A monster truck for the classroom, just under 2 kg, has no springs. Its tyres must soften bumps, grip smooth floors and look the part.

The rim is given. From the wheel's middle plane:
- bead grooves 69 mm in diameter lie between 20 and 23 mm on each side;
- outer lips are 73 mm in diameter and end at 24.5 mm.

The tyre must:
- put the axle 64 mm above the floor, also when the wheel leans a little;
- carry 14 N, and pass on 0.28 N m without slipping on the rim;
- work without air pressure;
- have a coarse off-road tread that still rolls evenly on a hard floor;
- run the same way round on either side of the truck.

12,000 are needed each year.

Softness without air means a thin hollow casing. I make it 1.4 mm thick in natural rubber, with sidewalls that bulge to 55 mm across. How far it sinks under 14 N is to be tested.

The running face is a zone of a sphere of 64 mm radius about the wheel's centre, so a leaning wheel keeps its axle height. The tread is 3 mm deep in the middle and grows to about 5 mm at the shoulders, where the casing falls away: fifteen zigzag bars in the middle and fifteen on each shoulder. The shoulder bars are set 15° round from the middle ones, so the rows don't all strike the floor together. Two ribs about 2 mm high run round the casing and tie the bars.

The beads fill the rim's grooves and are glued there, which carries the torque. The tyre is moulded over a core. Its 69 mm opening must stretch over a core 119 mm across, which natural rubber can do. Slides form the tread from outside.

The model, in CadQuery:

```python
"""Tyre."""

import math

import cadquery as cq

TYRE_R = 64
TYRE_W = 56
SIDEWALL_R = 43  # where the casing is widest
TREAD_DEPTH = 3
TYRE_WALL = 1.4
TREAD_BARS = 15
TREAD_ANGLE = 23  # the running face is a zone of a sphere, so many degrees to each side
RIB_IN, RIB_OUT, RIB_H = 7.4, 11.6, 1.7
MIDDLE_LUG = [(-8.3, 7.9), (-8.3, 4.8), (0, -4.8), (0, -7.9), (8.3, -7.9), (8.3, -4.8), (0, 4.8), (0, 7.9)]  # (round the tyre, across)
SHOULDER_LUG = [(-15.5, -11.1), (-15.5, -12), (-4.2, -22), (-4.2, -30), (4.2, -30), (4.2, -21), (-6, -12), (-6, -11.1)]
SHOULDER_LEAD = 15  # degrees by which a shoulder lug leads the middle one
RIM_R = 36.5
RIM_W = 49
RIM_WALL = 1.5
BEAD_R = 34.5
BEAD_W = 3
BEAD_OUT = RIM_W / 2 - RIM_WALL
BEAD_IN = BEAD_OUT - BEAD_W


def casing_line(inset):
    """Sidewalls, shoulders and crown of the tyre's casing, set in from its outer face."""
    side, crown = TYRE_W / 2 - 0.5 - inset, TYRE_R - TREAD_DEPTH - inset
    shoulder = (crown - 3.5 + 0.05 * inset, 17 - 0.4 * inset)
    wall = (52 - 0.6 * inset, 24.3 - 0.8 * inset)
    line = (
        cq.Workplane("XZ")
        .moveTo(SIDEWALL_R, side)
        .threePointArc(wall, shoulder)
        .threePointArc((crown, 0), (shoulder[0], -shoulder[1]))
        .threePointArc((wall[0], -wall[1]), (SIDEWALL_R, -side))
    )
    return line, side


def tyre_room(wall):
    """The air inside a tyre with such a wall."""
    line, _ = casing_line(wall)
    return (
        line.lineTo(RIM_R + 0.3, -BEAD_IN)
        .lineTo(0, -BEAD_IN)
        .lineTo(0, BEAD_IN)
        .lineTo(RIM_R + 0.3, BEAD_IN)
        .close()
        .revolve(360, (0, 0, 0), (0, 1, 0))
    )


def tread_band(drop):
    """The ring that the tread is cut from: its outside is the running face, lowered by drop."""
    r = TYRE_R - drop
    x, z = r * math.cos(math.radians(TREAD_ANGLE)), r * math.sin(math.radians(TREAD_ANGLE))
    return (
        cq.Workplane("XZ")
        .moveTo(x, -z)
        .threePointArc((r, 0), (x, z))
        .lineTo(53, TYRE_W / 2)
        .lineTo(SIDEWALL_R + 1, TYRE_W / 2 - 0.8)
        .lineTo(SIDEWALL_R + 1, 0.8 - TYRE_W / 2)
        .lineTo(53, -TYRE_W / 2)
        .close()
        .revolve(360, (0, 0, 0), (0, 1, 0))
    )


def tread_lug(outline, side, lead):
    """A lug that stands so many degrees round the tyre; side -1 gives its twin on the other half."""
    return (
        cq.Workplane("YZ")
        .workplane(offset=40)
        .polyline([(side * t, -side * v) for t, v in outline])
        .close()
        .extrude(TYRE_R)
        .intersect(tread_band(0).rotate((0, 0, 0), (0, 0, 1), 180))
        .rotate((0, 0, 0), (0, 0, 1), side * lead)
    )


seat = BEAD_R + 0.05
lugs = [tread_lug(MIDDLE_LUG, 1, 0), tread_lug(SHOULDER_LUG, 1, SHOULDER_LEAD), tread_lug(SHOULDER_LUG, -1, SHOULDER_LEAD)]
ribs = (
    cq.Workplane("XY")
    .workplane(offset=RIB_IN)
    .circle(TYRE_R + 1)
    .extrude(RIB_OUT - RIB_IN)
    .mirror("XY", union=True)
    .intersect(tread_band(TREAD_DEPTH - RIB_H))
)

line, side = casing_line(0)
bead = [(SIDEWALL_R - 1.5, side), (RIM_R + 0.8, side - 2), (RIM_R + 0.3, BEAD_OUT), (seat, BEAD_OUT)]
tyre = (
    line.polyline([(r, -z) for r, z in bead] + bead[::-1], includeCurrent=True)
    .close()
    .revolve(360, (0, 0, 0), (0, 1, 0))
    .union(ribs)
)
for lug in lugs:
    tyre = tyre.union(
        cq.Workplane("XY")
        .polarArray(0, 2, 360, TREAD_BARS)
        .eachpoint(lambda loc: lug.val().moved(loc))
    )

result = tyre.cut(tyre_room(TYRE_WALL))
```
